A toy's clockwork motor needs a cover over its spring side, which also guides one leg. From the winding axis (X back, Y up, Z outward from the motor's mid-plane, mm), the cover meets a partition at Z 0.7 with outline X −9.7 to 13.2, top Y 31, round 9.7 below and from there 45° up to the back edge, to clear the toy's hip; only the leg's guide may pass Z 5.5, as the leg runs from 5.6 to 7.6. Partition pins of 1.4 stand 3 high at (11.2, 0.6) and (−7.7, 29). The partition's cup round the spring, 17 across about the winding axis, rises to Z 4.3. A 1.5 shaft turns at (0, 0) and a 3.2 shaft at (4.23, 9.06), where a pulled leg puts 82 N on this cover. The spring reaches Z 4.3, its hook sweeping outside radius 1.9; its hub ends at Z 3.8. The leg's slot, 3.2 wide, slides and tilts about (4.23, 29.06). Through gaps in the partition, the opposite half, whose walls are 1.1 thick, has windows 3.8 wide at (−9.7, 8.3) and (13.2, 21), with catch edges at Z −3.75. Dry indoor use, 200,000 a year.

One ABS moulding can do all the jobs: cover, two bearings, leg guide and closure. Floor and walls are 1.1 mm, which leaves the inside floor at Z 4.4, just clear of the spring.

The 3.2 mm shaft runs in a 3.3 mm hole; 82 N on 3.2 × 0.9 mm gives 28 MPa. A 2.8 mm boss round the small shaft stops the hub at Z 3.9 and stays inside the hook's circle.

The leg's guide is a 3 mm peg moulded on the outside, ending at Z 7.9 so that it passes through the whole leg. A steel pin would be one more piece to press in.

Two latches, 2.6 wide and 1.1 thick, run down inside the opposite walls and hook into the windows with 0.1 mm of slack. They bend about 0.4 mm over 8.2 mm: 1.5 × 1.1 × 0.4/8.2² = 1 % strain, which ABS takes. Gaps in the floor and wall let the mould reach the barbs.

CAD program (build123d, mm):

```python
"""Spring case. The boss for the end of the spring's hub stands inside the circle that the spring's hook runs round."""

import math
from build123d import *

draft = 1
shut_draft = 3  # faces along which the mould's halves shut on each other
rib_draft = 0.5
leg_x = 5.6
leg_t = 2
guide_d = 3
guide_rise = 20
shaft_d = 1.5
lead_in, least_lead, gate_room = 0.3, 0.2, 0.5  # gate_room keeps a gate's scar clear of what runs past it
module = 0.4
wheel_form = (-0.45, 1.15, 1.15)
drive_teeth = 40
output_teeth = (10, 36)
output_angle = 65
end_play = 0.1
journal_play = 0.1
cam_shaft_d = 3.2
thrust_boss_d = 2.8
spring_w = 3.5
case_w, case_wall, case_r, case_top, case_corner, case_slope, wheel_room = 11, 1.1, 9.7, 31, 2, 45, 0.4
case_pin_d = 1.4
case_boss_d = 3.6
case_pin_play = 0.1
low_pin_y = 0.6
latch_w, latch_t, latch_barb, latch_land, latch_nose = 2.6, 1.1, 0.45, 0.3, 1.2
latch_room, latch_slack, latch_y = 0.6, 0.1, (8.3, 21)


def polar(r, angle, about=(0, 0)):
    return (about[0] + r * math.cos(math.radians(angle)), about[1] + r * math.sin(math.radians(angle)))


def slope(angle):
    return math.tan(math.radians(angle))


output_at = polar(module * (drive_teeth + output_teeth[0]) / 2, output_angle)
guide_at = (output_at[0], output_at[1] + guide_rise)
gear_floor, spring_floor = -case_w / 2 + case_wall, case_w / 2 - case_wall
spring_z = spring_floor - spring_w - 2 * end_play
arbor_end = spring_floor - end_play - gate_room
case_front = -case_r
case_back = output_at[0] + module * (output_teeth[1] / 2 + sum(wheel_form[:2])) + wheel_room + case_wall
pin_inset = case_boss_d / 2 + 0.2
case_pins = [(case_back - pin_inset, low_pin_y), (case_front + pin_inset, case_top - pin_inset)]
latches = [Location((case_front, latch_y[0], 0), 180), Location((case_back, latch_y[1], 0), 0)]  # X points outward
catch_z = gear_floor + latch_nose - case_wall / 2
hook_z = catch_z - latch_slack
latch_x = -case_wall - 0.05
guide_end = leg_x + leg_t + lead_in
on_bottom = (Align.CENTER, Align.CENTER, Align.MIN)


def spindle(d, z0, z1, tip=0):
    """A round length on the Z axis, with a lead-in on both ends if tip is given."""
    with BuildPart() as round_bar:
        with Locations((0, 0, z0)):
            Cylinder(d / 2, z1 - z0, align=on_bottom)
        if tip:
            chamfer(round_bar.edges().filter_by(GeomType.CIRCLE), tip)
    return round_bar.part


def bore(d, mouth, end, lead=lead_in):
    """A hole on the Z axis, with a lead-in at its mouth."""
    way = math.copysign(lead, end - mouth)
    with BuildPart() as hole:
        with BuildSketch(Plane.XZ):
            Polygon((0, mouth), (d / 2 + lead, mouth), (d / 2, mouth + way), (d / 2, end), (0, end), align=None)
        revolve(axis=Axis.Z)
    return hole.part


def case_outline(inset=0):
    """Square at the top, round about the winding axis below, and cut away at the back to clear the step of the toy's hip."""
    r, back, top = case_r - inset, case_back - inset, case_top - inset
    with BuildSketch() as outline:
        with BuildLine():
            end = CenterArc((0, 0), r, 180, 90 + case_slope) @ 1
            Polyline(end, (back, end.Y + (back - end.X) * slope(case_slope)), (back, top), (-r, top), (-r, 0))
        make_face()
        fillet(outline.vertices().group_by(Axis.Y)[-1] + outline.vertices().group_by(Axis.X)[-1].sort_by(Axis.Y)[:1], case_corner - inset)
    return outline.sketch


def case_half(rim, side, holes):
    """A tray from its rim to its floor on that side, with sockets for the partition's pins, a leg's guide peg, and bearings (place, shaft)."""
    floor, outside = side * spring_floor, side * case_w / 2
    with BuildPart() as case:
        with BuildSketch(Plane.XY.offset(rim)):
            add(case_outline())
        extrude(amount=outside - rim, taper=rib_draft)
        with BuildPart(mode=Mode.SUBTRACT) as room:
            with BuildSketch(Plane.XY.offset(rim)):
                add(case_outline(case_wall))
            extrude(amount=floor - rim, taper=rib_draft)
            fillet(room.faces().sort_by(Axis.Z)[-(side > 0)].edges(), least_lead)
        with Locations(*[Plane((*at, floor), z_dir=(0, 0, -side)) for at in case_pins]):
            Cone(case_boss_d / 2 + 0.05, case_boss_d / 2, abs(floor - rim), align=on_bottom)
        with Locations(*case_pins):
            add(bore(case_pin_d + case_pin_play, rim, floor), mode=Mode.SUBTRACT)
        with Locations(guide_at):
            add(spindle(guide_d, *sorted((floor, side * guide_end)), lead_in))
        for at, d in holes:
            with Locations(at):
                add(bore(d + journal_play, floor, outside, least_lead), mode=Mode.SUBTRACT)
    return case.part


main_shafts = [((0, 0), shaft_d), (output_at, cam_shaft_d)]


def latch_gaps(reach, wider=0):
    """Room round the latches, in from the case's outline."""
    with BuildSketch() as gaps:
        with Locations(*latches):
            Rectangle(2 * reach, latch_w + 2 * (latch_room + wider))
    return gaps.sketch


def latch_ways():
    """Gaps in the spring case's wall and floor, outside the latches and down to their barbs."""
    lean = (case_w / 2 - hook_z) * slope(shut_draft)
    with BuildPart() as ways:
        with BuildSketch(Plane.XY.offset(case_w / 2)):
            add(latch_gaps(lean - latch_x, lean))
        extrude(amount=hook_z - case_w / 2, taper=shut_draft)
    return ways.part


lean = (case_w / 2 - hook_z) * slope(shut_draft)
with BuildPart() as case:
    add(case_half(spring_z, 1, main_shafts))
    add(spindle(thrust_boss_d, arbor_end + end_play, spring_floor + least_lead))
    add(bore(shaft_d + journal_play, arbor_end + end_play, case_w / 2, least_lead), mode=Mode.SUBTRACT)
    add(latch_ways(), mode=Mode.SUBTRACT)
    with BuildPart(mode=Mode.PRIVATE) as latch:
        with BuildSketch(Plane.XZ):
            x, tip_z = latch_x, hook_z - latch_nose
            Polygon((x - lean, case_w / 2), (x - lean - latch_t, case_w / 2), (x - latch_t, tip_z), (x - 0.15, tip_z),
                    (x + latch_barb, hook_z - latch_land), (x + latch_barb, hook_z), (x, hook_z), align=None)
        extrude(amount=latch_w, both=True)
        with BuildSketch(Plane.XY.offset(case_w / 2)):
            Rectangle(case_w, latch_w)
        extrude(amount=-case_w, taper=draft, mode=Mode.INTERSECT)
    with Locations(*latches):
        add(latch.part)

result = case.part
```
